Each hand-held pipette controller has two triggers, 20,000 a year, that pass a gloved finger's push, up to 40 N in a hard squeeze, to a valve stem sliding 5 mm. Measured from the rear face of the stem's collar (6.2 mm across, 1.2 mm thick, with the return spring behind it), a 3.53 mm plug reaches 5.7 mm forward, and the housing wall, leaning 20 degrees with its top forward, has its inner face 1.5 mm ahead and openings of 14.4 x 13.4 mm at 16.5 mm pitch, with guide rails 8.15 mm left of the axis. One design must serve both places and work a microswitch lever 5.7 mm right of the axis, hinged 8.7 mm above and 0.9 mm ahead in the upper place, 8.7 mm below and 7.1 mm behind in the lower, and sloping rearward to the axis at 18.5 degrees.

To serve both places with one mould, the trigger has two rearward fingers, and in each place only one of them meets a lever. Each finger ends 2 mm behind its hinge. There the sloping lever just clears it at rest, and a press wedges the lever aside.

I mould it in ABS with 1.3 mm side walls, hollowed from the hidden side. The flange is 1.5 mm thick and leans with the housing wall, so it stops flat against it. Its height of 15.4 mm leaves 1.1 mm to the next flange.

A central hub takes the stem's plug in a 3.5 mm socket, 0.03 mm tight. The socket is deeper than the plug, so the push goes through the hub's end to the collar: 40 N / (π/4 x (6² - 3.5²)) = 2.1 MPa. The press fit only keeps the trigger on. The front is hollowed to a 30 mm radius for the fingertip.

The model, in build123d:

```python
"""Trigger. Along x from the spring's seat."""

import math
from build123d import *

DRAFT = 1
RIB_DRAFT = 0.6
PLAY = 0.2
LEAN = 20
BOARD_TOP = -8.6
SHANK_D = 3.5
SEAT_T = 1.2
SPRING_L = 15
TRIGGER_L, TRIGGER_H, TRIGGER_W, TRIGGER_R, SOCKET_L = 18.5, 14, 13, 4, 5.7
FLANGE_H, FLANGE_W, FLANGE_T = 15.4, 16, 1.5
SWITCH_T = 5.8
HINGE = (-5.4, 5.3)
SWITCH_X = (-10, -2)
FINGER_LEAD = 2
SWITCH_TILT = 6  # toward the fingers, so that on and off outlast the mouldings' tolerance


def turned(*profile):
    """A body of revolution about z through (radius, z) corners."""
    with BuildPart() as body:
        with BuildSketch(Plane.XZ):
            Polygon(*profile, align=None)
        revolve(axis=Axis.Z)
    return body.part


rear, front = Plane.YZ.rotated((0, 0, LEAN)), 2.4 - TRIGGER_L
with BuildPart() as trigger:
    with BuildSketch(Plane.YZ.offset(3)):
        RectangleRounded(TRIGGER_H + 0.2, TRIGGER_W + 0.2, TRIGGER_R)
    extrude(amount=-TRIGGER_L - 3, taper=DRAFT)
    with Locations((-TRIGGER_L - 29, 0)):
        Cylinder(30, 20, rotation=(0, 0, 90), mode=Mode.SUBTRACT)
    fillet(trigger.faces().sort_by(Axis.X)[0].edges(), 0.8)
    split(bisect_by=rear.offset(-FLANGE_T), keep=Keep.BOTTOM)
    with BuildSketch(rear):
        RectangleRounded(FLANGE_H / math.cos(math.radians(LEAN)), FLANGE_W, 0.8)
    extrude(amount=FLANGE_T / math.cos(math.radians(LEAN)), dir=(-1, 0, 0))
    with BuildSketch(Plane.YZ.offset(3)):
        RectangleRounded(TRIGGER_H - 2.4, TRIGGER_W - 2.4, TRIGGER_R - 1.3)
    extrude(amount=front - 3, taper=DRAFT, mode=Mode.SUBTRACT)
    add(turned((1.1, front - 0.3), (3.25, front - 0.3), (3, -SEAT_T), (SHANK_D / 2, -SEAT_T),
               (SHANK_D / 2, -SOCKET_L - PLAY), (1.3, -SOCKET_L - PLAY)), rotation=(0, 90, 0))
    for x, way in zip(SWITCH_X, (1, -1)):  # fingers that work the switch levers
        tip, y = x + Vector(HINGE).rotate(Axis.Z, SWITCH_TILT).X + FINGER_LEAD + SPRING_L, way * FLANGE_H / 2
        root = -y * math.tan(math.radians(LEAN)) - 0.8
        with BuildSketch(Plane.YZ.offset(root)):
            with Locations((y - way * 0.9, BOARD_TOP + SWITCH_T / 2 + 0.3)):
                Rectangle(1.8, 3.2)
        extrude(amount=tip - root, taper=RIB_DRAFT)

result = trigger.part
```
